- Surrounds a cryopump's 20 K array at about 80 K: it freezes water vapour and keeps room heat off the array.
- Heights start at the gate valve's face, below. The vessel's bore is 199 mm; keep at least 3 mm from it.
- Water needs an open mouth of at least 174 mm, close to the valve. Up to 418 W/m² of room heat enters there.
- Cold comes from a copper station at +280, facing down, 88 mm across, with six M4 threads on a 79 mm circle; 0.2 mm indium foil goes between. The cylinder below, fitted first, is up to 56 mm wide.
- At 81 mm from the axis a warm 6 mm purge tube comes down in line with one thread, and mustn't touch. The sensor's leads come 115° clockwise of it, seen from above.
- Four louver lugs are soldered inside, at +39 to +47.
- 400 a year.

A deep cup, open towards the valve, catches water on its wall and shades the array. I spin it from oxygen-free copper sheet in three stages, with a 6 mm inside radius at the floor because spinning needs a round corner.

The bore is 188 mm, well over the 174 mm that water needs. With a 1.2 mm wall it still leaves 4.3 mm to the vessel. It's 270 mm deep, so the mouth ends 8.6 mm above the valve's face.

The mouth's 278 cm² let in 418 × 0.0278 = 11.6 W. Even if all of it landed at the rim, the wall would be only 11.6 × 0.27 / (500 × 0.00071) = 9 K warmer there than at the floor.

The floor has a 60 mm opening for the cylinder and six 4.5 mm screw holes. Two 13 mm holes pass the leads and the purge tube, which keeps 3.5 mm clear. Bright nickel outside reflects the vessel's heat; black nickel inside absorbs stray heat before it reaches the array.

The part in CadQuery (millimetres):

```python
"""Shield, drawn upside down: z = 0 is the inside of the floor, at +278.6 above the valve's face, and z runs down to the mouth."""

from math import cos, radians, sin
import cadquery as cq

CLEAR = {4: 4.5}
PORT_R = 81
PURGE_A = 90
SENSOR_A = 335
STATION_1_PCD = 79
SHIELD_BORE, SHIELD_T, SHIELD_H, SHIELD_R, PANEL_HOLE, SHIELD_PORT = 188, 1.2, 270, 6, 60, 13


def polar(r, angle):
    return r * cos(radians(angle)), r * sin(radians(angle))


def circle_of(pcd, count, start=0):
    return [polar(pcd / 2, start + 360 * k / count) for k in range(count)]


SHIELD_PORTS_AT = [polar(PORT_R, -a) for a in (PURGE_A, SENSOR_A)]
STATION_1_AT = circle_of(STATION_1_PCD, 6, 30)


def bore(d, z0, z1, at=((0, 0),)):
    return cq.Workplane("XY", origin=(0, 0, z0)).pushPoints(at).circle(d / 2).extrude(z1 - z0)


def make_spun_cup(inside, height, corner, t):
    outer = (
        cq.Workplane("XY", origin=(0, 0, -t))
        .circle(inside / 2 + t)
        .extrude(height + t)
        .faces("<Z")
        .edges()
        .fillet(corner + t)
    )
    inner = cq.Workplane("XY").circle(inside / 2).extrude(height).faces("<Z").edges().fillet(corner)
    return outer.cut(inner)


result = (
    make_spun_cup(SHIELD_BORE, SHIELD_H, SHIELD_R, SHIELD_T)
    .cut(bore(PANEL_HOLE, -SHIELD_T, 0))
    .cut(bore(CLEAR[4], -SHIELD_T, 0, STATION_1_AT))
    .cut(bore(SHIELD_PORT, -SHIELD_T, 0, SHIELD_PORTS_AT))  # purge tube and sensor leads
)
```
